Inside a robot's chest, the harness from the body meets the harnesses of two arms. I need the plate that holds both halves of the plugs, 300 a year.

It stands on two M6 pillars, 70 mm to each side of the waist axis and 20 mm ahead of it. The chest is lowered over it afterwards, through a round opening of 176 mm about the same axis, cut flat 76 mm ahead of it and 61 mm behind.

For each arm it holds:
- three power plugs, panel window 19.9 x 7.9 mm
- three signal plugs, window 19 x 6 mm
- one user plug, window 15 x 6 mm
- two M12 hose couplings with 14 mm nuts

Plugs are mated by hand from above, with up to 50 N each. The place is dry and closed, and nobody sees it.

The chest has to pass over the plate, so I start from a circle of 172 mm, which leaves 2 mm at the opening's round sides. A rectangle of 156 x 68 mm, cut by that circle, clears the flats and holds everything.

Galvanised steel, 2 mm thick and laser-cut, needs no paint. Pushing a plug with 50 N at mid-span between the pillars gives 50 x 140 / 4 = 1,750 N mm. Across a row of signal windows about 50 mm of width remains, so the stress is near 52 MPa and the plate gives about 0.4 mm.

Each arm has its own half, mirrored about the middle. Signal plugs stand in an inner column and power plugs in an outer one, each at a pitch of 16 mm, with the user plug behind the power plugs. That leaves webs of about 8 mm or more between windows in a column. The hose couplings sit at the outer edge, on both sides of the pillar.

CAD program (CadQuery, mm):

```python
"""Junction plate. Holds the plugs and hose couplings at which each arm's harness parts from the body's"""

import cadquery as cq

ARMS = {"left": 1, "right": -1}  # the way each arm points along x
CLEARANCE = {2: 2.4, 2.5: 2.9, 3: 3.4, 4: 4.5, 5: 5.5, 6: 6.6, 8: 9}  # ISO 273, medium
TORSO_OPENING = 176
JUNCTION = (156, 68)
JUNCTION_AT = (0, -24)
JUNCTION_SHEET = 2
PILLAR_AT = (70, -20)
JUNCTION_PLUGS = {"power 1": (41, -16), "power 2": (41, -32), "power 3": (41, -48), "signal 1": (14, -16), "signal 2": (14, -32), "signal 3": (14, -48), "user 1": (41, 0)}
JUNCTION_WINDOWS, JUNCTION_AIR = dict(power=(19.9, 7.9), signal=(19, 6), user=(15, 6)), [(66, -2), (66, -38)]  # for Micro-Fit 2x6, DF11 16 and DF11 12


def both_arms(*points):
    return [(way * x, y) for way in ARMS.values() for x, y in points]


plate = (
    cq.Workplane("XY")
    .center(*JUNCTION_AT)
    .rect(*JUNCTION)
    .extrude(JUNCTION_SHEET)
    .edges("|Z")
    .fillet(5)
)
opening = cq.Workplane("XY").circle(TORSO_OPENING / 2 - 2).extrude(JUNCTION_SHEET)
plate = plate.intersect(opening)  # the torso is lowered over it

for name, spot in JUNCTION_PLUGS.items():
    windows = (
        cq.Workplane("XY")
        .pushPoints(both_arms(spot))
        .rect(*JUNCTION_WINDOWS[name.split()[0]])
        .extrude(JUNCTION_SHEET)
    )
    plate = plate.cut(windows)

for spots, d in ((JUNCTION_AIR, 12.5), ([PILLAR_AT], CLEARANCE[6])):
    holes = cq.Workplane("XY").pushPoints(both_arms(*spots)).circle(d / 2).extrude(JUNCTION_SHEET)
    plate = plate.cut(holes)

result = plate
```
